This cover closes the electronics module on a wafer case's lid. With the case open, the lid lies on it on the bench. Datum: the lid's outer face, z = 0, positive outwards; module axis. Seen from inside the lid, +x is to the right and +y up. Sizes in mm.

- Lid: flat for bearing at radius 95 to 105.5, except near 0° and ±134°; a raised ring at radius 77 to 93 reaches z = 5.
- Chassis: 147 disc, to z = 5.1, with posts for 2.9 screws at radius 50 on both axes.
- Board on these posts, z = 8 to 9.6, with 3.4 holes; clamp it there. It is a 108 square turned 45°, with its corners cut off at 69 from the axis, but at 71.2 on the +x side, its nose.
- Cell: 34 x 52 x 5, on the board at (−24, 0); keep it in place.
- Knob: 2 x 2, at (30, 12), moving ±1 in y, tip at z = 20.3. Lamps: 3 diameter, at x = 30, y = −2, −9, −16.
- USB-C socket at the board's +x edge, usable with the lid open.
- Stand no higher than z = 25. Wiped with damp cloths. 2,000 a year.

The cover has to be a lid, a clamp and a foot, so I mould it in polycarbonate as a 141 mm cup with a 212 mm brim.

A skirt round the brim reaches z = 21, which keeps the knob 0.7 mm off the bench. An 80 mm mouth in it leaves the USB plug free. Three fences, 5.3 mm tall, carry the load from the brim straight to the lid, clear of the raised ring.

Four screw wells reach down to the board and clamp it on the chassis posts. A ring with 0.6 mm of play leads the cover onto the chassis; the lamps, with 0.1 mm all round in their holes, then place it more closely than the screws, which have 0.25 mm all round in their 3.4 mm holes. Until the screws are tight, the lamps take any sideways push on the cover. Four corner ribs cage the cell with 0.5 mm at each side, and 1.4 mm stays free above it for swelling.

The knob's 3 x 5 mm slot has a 0.8 mm collar against wiped liquid; the lamps fill 3.2 mm holes. The socket's notch is open towards the brim, so the mould needs no side-moving core.

The model, in build123d:

```python
"""Housing: the cover. Here z = 0 is the lid's rim and z runs inwards, so the brief's z is -12 minus this z; x and y are the brief's."""

from math import cos, radians, sin
from build123d import *

WALL, RIB, DRAFT, BLEND, ROOT = 2, 1.2, 2, 1, 0.5
PLAY = 0.2
TAPER = 0.2
SHUT_OFF = 3
RIB_H = 3
ROOF_Z = -10
CHANNEL_Z = -15
CHASSIS_D, BRIM_D, FENCE_R, FENCE_ARCS = 147, 212, 95, ((32, 98), (151, 209), (262, 328))
CUP_R, CUP_Z, HOUSING_Z, SKIRT_T, SKIRT_MOUTH, SPIGOT_PLAY = 70.5, -30, -33, 2.4, 80, 0.6
BOARD_T = 1.6
BOARD_Z = -20
BOARD_HOLE = 3.4
POST_R = 50
WELL_D = 6.6
PORT_W, PORT_Z, NOSE_W = 9.7, -25.2, 13.4  # close round the USB Type-C socket and the board's nose
CONSOLE_X, COLLAR_H = 30, 0.8
SWITCH_Y = 12
KNOB = (2, 2, 6)
THROW = 2
KNOB_PLAY = 0.5
LAMP_YS = (-2, -9, -16)
LAMP_HOLE = 3.2
CELL_AT, CELL = (-24, 0), (34, 52, 5)  # 503450 pouch with its protection board
BRIM_Z = CHANNEL_Z - WALL - 0.3
PARTS_Z = BOARD_Z - BOARD_T


def polar(r, angle, aside=0):
    a = radians(angle)
    return r * cos(a) - aside * sin(a), r * sin(a) + aside * cos(a)


def grown(plan, by):
    """The faces of a plan, wider by so much all round."""
    return [Face(f.outer_wire().offset_2d(by)) if by else f for f in plan.faces()]


def drafted(plan, z0, z1, grow=0, blend=0, draft=DRAFT, mode=Mode.ADD):
    """Extrudes a plan from z0 to z1 with draft, and rounds the far edge."""
    solids = []
    for face in grown(plan, grow):
        solid = Solid.extrude(face, (0, 0, abs(z1 - z0)))
        solid = solid.draft(solid.faces().filter_by(Plane.XY, reverse=True), Plane.XY, draft)
        solid = solid.fillet(blend, solid.faces().sort_by(Axis.Z)[-1].edges()) if blend else solid
        solids.append(Pos(Z=z0) * (solid if z1 > z0 else solid.mirror(Plane.XY)))
    add(solids, mode=mode)


def upright(points):
    """A face through (x, z) points."""
    return Face(Wire.make_polygon([(x, 0, z) for x, z in points]))


def blend_last(z, radius):
    """Rounds the edges that the last feature left at level z."""
    fillet(edges(Select.LAST).filter_by_position(Axis.Z, z - 0.01, z + 0.01), radius)


def emboss(plan, z0, z1, mouth=WALL):
    """Sinks a hollow from the face at z0 to z1, with an even wall behind it."""
    wall = WALL if z1 > z0 else -WALL
    drafted(plan, z0 + wall, z1 + wall, WALL, ROOT + WALL)
    blend_last(z0 + wall, ROOT)
    drafted(plan, z0, z1, blend=BLEND, mode=Mode.SUBTRACT)
    blend_last(z0, mouth)


def revolved(points, mode=Mode.ADD):
    """Revolves a section of (r, z) points about the axis."""
    revolve(upright(points), Axis.Z, mode=mode)


def discs(d, places=((0, 0),)):
    with BuildSketch(mode=Mode.PRIVATE) as plan:
        with Locations(*places):
            Circle(d / 2)
    return plan.sketch


def oblongs(length, width, corner, places):
    with BuildSketch(mode=Mode.PRIVATE) as plan:
        with Locations(*places):
            RectangleRounded(length, width, corner)
    return plan.sketch


def arcs(radii, spans, corner=0):
    with BuildSketch(mode=Mode.PRIVATE) as plan:
        for start, end in spans:
            Polygon((0, 0), *[polar(3 * radii[1], a) for a in (start, (start + end) / 2, end)], align=None)
        Circle(radii[1], mode=Mode.INTERSECT)
        Circle(radii[0], mode=Mode.SUBTRACT)
        if corner:
            fillet(plan.vertices(), corner)
    return plan.sketch


POSTS = [polar(POST_R, 90 * k) for k in range(4)]

floor, slot = CUP_Z + WALL, (KNOB[0] + 2 * KNOB_PLAY, KNOB[1] + THROW + 2 * KNOB_PLAY)
with BuildPart() as housing:
    # brim, with a skirt that the open lid stands on, cut away for the USB plug
    drafted(discs(BRIM_D), BRIM_Z, HOUSING_Z, blend=ROOT)
    with BuildSketch(mode=Mode.PRIVATE) as yard:
        Circle(BRIM_D / 2 - SKIRT_T + ROOT)
        Rectangle(BRIM_D, SKIRT_MOUTH, align=(Align.MIN, Align.CENTER))
    drafted(yard.sketch, HOUSING_Z, BRIM_Z - WALL, blend=ROOT, mode=Mode.SUBTRACT)
    emboss(discs(2 * CUP_R), BRIM_Z, floor, mouth=BLEND)
    # spigot round the chassis
    spigot = CHASSIS_D / 2 + SPIGOT_PLAY
    revolved([(spigot, BRIM_Z), (spigot + RIB + TAPER, BRIM_Z), (spigot + RIB, BRIM_Z + WALL), (spigot + 0.05, BRIM_Z + WALL)])
    # three fences that carry the lid's roof
    with BuildSketch(mode=Mode.PRIVATE) as fences:
        add(arcs((FENCE_R, BRIM_D / 2 - 0.5), FENCE_ARCS))
        add(grown(arcs((CUP_R, BRIM_D / 2 - 0.5), FENCE_ARCS), -1.5), mode=Mode.SUBTRACT)
    drafted(fences.sketch, BRIM_Z, ROOF_Z - WALL, draft=1)
    # screw wells, which clamp the board
    drafted(discs(WELL_D + 3, POSTS), floor, PARTS_Z, blend=BLEND)
    blend_last(floor, ROOT)
    drafted(discs(WELL_D, POSTS), CUP_Z, PARTS_Z - WALL, mode=Mode.SUBTRACT)
    # holes for screws, lamps and knob; a collar keeps wiped liquid out of the knob's slot
    drafted(oblongs(slot[0] + 2 * RIB, slot[1] + 2 * RIB, BLEND, [(CONSOLE_X, SWITCH_Y)]), CUP_Z, CUP_Z - COLLAR_H)
    with BuildSketch():
        with Locations(*POSTS):
            Circle(BOARD_HOLE / 2)
        with Locations(*[(CONSOLE_X, y) for y in LAMP_YS]):
            Circle(LAMP_HOLE / 2)
        with Locations((CONSOLE_X, SWITCH_Y)):
            Rectangle(*slot)
    extrude(amount=HOUSING_Z, mode=Mode.SUBTRACT)
    # corners that cage the cell
    with BuildSketch(mode=Mode.PRIVATE) as corners:
        with Locations(CELL_AT):
            Rectangle(CELL[0] + 1 + 2 * RIB, CELL[1] + 1 + 2 * RIB)
            Rectangle(CELL[0] + 1, CELL[1] + 1, mode=Mode.SUBTRACT)
            Rectangle(2 * CELL[0], CELL[1] - 12, mode=Mode.SUBTRACT)
            Rectangle(CELL[0] - 12, 2 * CELL[1], mode=Mode.SUBTRACT)
    drafted(corners.sketch, floor, floor + RIB_H, draft=1)
    # stepped notch for the board's nose and the USB socket
    for width, level in ((NOSE_W, PARTS_Z - PLAY), (PORT_W, PORT_Z)):
        drafted(oblongs(4.6, width, 0.5, [(CUP_R, 0)]), BRIM_Z, level, draft=SHUT_OFF, mode=Mode.SUBTRACT)

result = housing.part
```
